When the motor supply is dead, a lineman winds a circuit breaker's closing spring with a lever, whose pawl turns this wheel and its cam shaft clockwise by 20° a pull against up to 30 N m. The wheel sits on the shaft's 22 mm hexagon. Seen from the front with the spring slack, and with angles counted anticlockwise from the right, a corner of the hexagon points to 0°; a driving pawl 4.8 mm thick, flush with the wheel's front, meets it at 142° and a holding pawl 7.9 mm thick at 202°, both at 53 to 58 mm radius. It also carries the pin of a catch roller, 9 mm across, at 39 mm radius and 85.6°, by which a latch holds the wound shaft at 194° of turn with 10 N m / 0.039 m = 260 N; there the driving pawl, whose tip sweeps from 145° to 119°, must find no grip over a whole pull, while the holding pawl needs teeth all round. It works under a hood in damp air, and 1,500 are needed a year.

The wheel must ratchet, carry the catch and let the lever idle once the spring is wound. A plate 7.94 mm thick does all three, cut by laser from 42CrMo4 and nitrided against the pawls' wear.

- **Teeth:** there are 36, of 10° each, so a pull gains two, and one cut short loses less than 10°. Their working faces are radial and ground; a 1.6 mm hole at each root lets the grinding wheel run out. At mid-tooth the load is 30 N m / 0.055 m = 545 N.
- **Idle stretch:** where the driving pawl stands at full charge, the teeth are milled away from the front, down to a web of 2.6 mm. The 4.8 mm pawl passes 0.6 mm in front of this web, and the thicker holding pawl still catches on it.
- **Catch seat:** its 9 mm hole leaves 9.5 mm of metal to the tooth roots.
- **Hexagon:** broached to 22.05 mm, it carries the torque without a key.

The model, in FreeCAD:

```python
"""Ratchet wheel. idle: with the blank stretch in the drive pawl's track."""

import math
import FreeCAD as App
import Part
from FreeCAD import Vector


def polar(r, angle):
    return Vector(r * math.cos(math.radians(angle)), r * math.sin(math.radians(angle)), 0)


def heading(v):
    return math.degrees(math.atan2(v.y, v.x))


def swung(v, angle):
    return App.Rotation(Vector(0, 0, 1), angle).multVec(v)


def asind(x):
    return math.degrees(math.asin(x))


PL8 = 7.94
RUN = 0.05
CAM_AT, HEX = Vector(28, 320, 0), 22  # the cam shaft turns clockwise; the spring passes dead centre at 180 degrees and overcomes friction from 187 on
CHARGED = 194
HEX_HOLE = HEX + RUN  # a hexagon broach cuts over its size
TEETH = 36
TOOTH_ROOT = 53
TOOTH_TIP = 58
DRIVE_TOOTH = 142
IDLE_TEETH, IDLE_W, IDLE_WEB = (17, 20), 7.938, 2.6  # between these teeth the drive pawl's track is blank, so that the lever idles at full charge; a web of them stays for the holding pawl
AXLE_AT = Vector(100, 255, 0)
CATCH_R = 39
CATCH_SEAT = 9
CATCH_ANGLE = heading(AXLE_AT - CAM_AT) - 90 + asind(CATCH_R / (AXLE_AT - CAM_AT).Length)


def prism(points, height):
    """A closed polygon, extruded upwards."""
    return Part.Face(Part.makePolygon(points + points[:1])).extrude(Vector(0, 0, height))


def slot(p, q, r, height):
    """Two half circles and their tangents, extruded upwards."""
    way = heading(q - p)
    a, b = p + polar(r, way - 90), q + polar(r, way - 90)
    c, d = q + polar(r, way + 90), p + polar(r, way + 90)
    wire = Part.Wire([
        Part.LineSegment(a, b).toShape(),
        Part.Arc(b, q + polar(r, way), c).toShape(),
        Part.LineSegment(c, d).toShape(),
        Part.Arc(d, p - polar(r, way), a).toShape(),
    ])
    return Part.Face(wire).extrude(Vector(0, 0, height))


IDLE_ENDS = [polar(TOOTH_ROOT + IDLE_W / 2, DRIVE_TOOTH + k * 360 / TEETH + a) for k, a in zip(IDLE_TEETH, (4.5, 0))]
idle = True

pitch, relief = 360 / TEETH, 0.8
wheel = prism([polar(r, DRIVE_TOOTH + k * pitch) for k in range(TEETH) for r in (TOOTH_TIP, TOOTH_ROOT)], PL8)

# run-out for grinding the teeth
cuts = []
for k in range(TEETH):
    angle = DRIVE_TOOTH + k * pitch
    run_out = Part.makeCylinder(relief, PL8)
    # the cylinder's seam points into the open gap between the teeth
    run_out.Placement = App.Placement(
        swung(Vector(TOOTH_ROOT + 0.4, -0.4, 0), angle),
        App.Rotation(Vector(0, 0, 1), angle + 70),
    )
    cuts.append(run_out)

hex_corner = HEX_HOLE / 2 / math.cos(math.radians(30))
cuts.append(prism([polar(hex_corner, 60 * i) for i in range(6)], PL8))
cuts.append(Part.makeCylinder(CATCH_SEAT / 2, PL8, polar(CATCH_R, CATCH_ANGLE + CHARGED)))
wheel = wheel.cut(cuts)

if idle:
    track = slot(IDLE_ENDS[0], IDLE_ENDS[1], IDLE_W / 2, PL8)
    track.translate(Vector(0, 0, IDLE_WEB))
    wheel = wheel.cut(track)

result = wheel
Part.show(result)
```
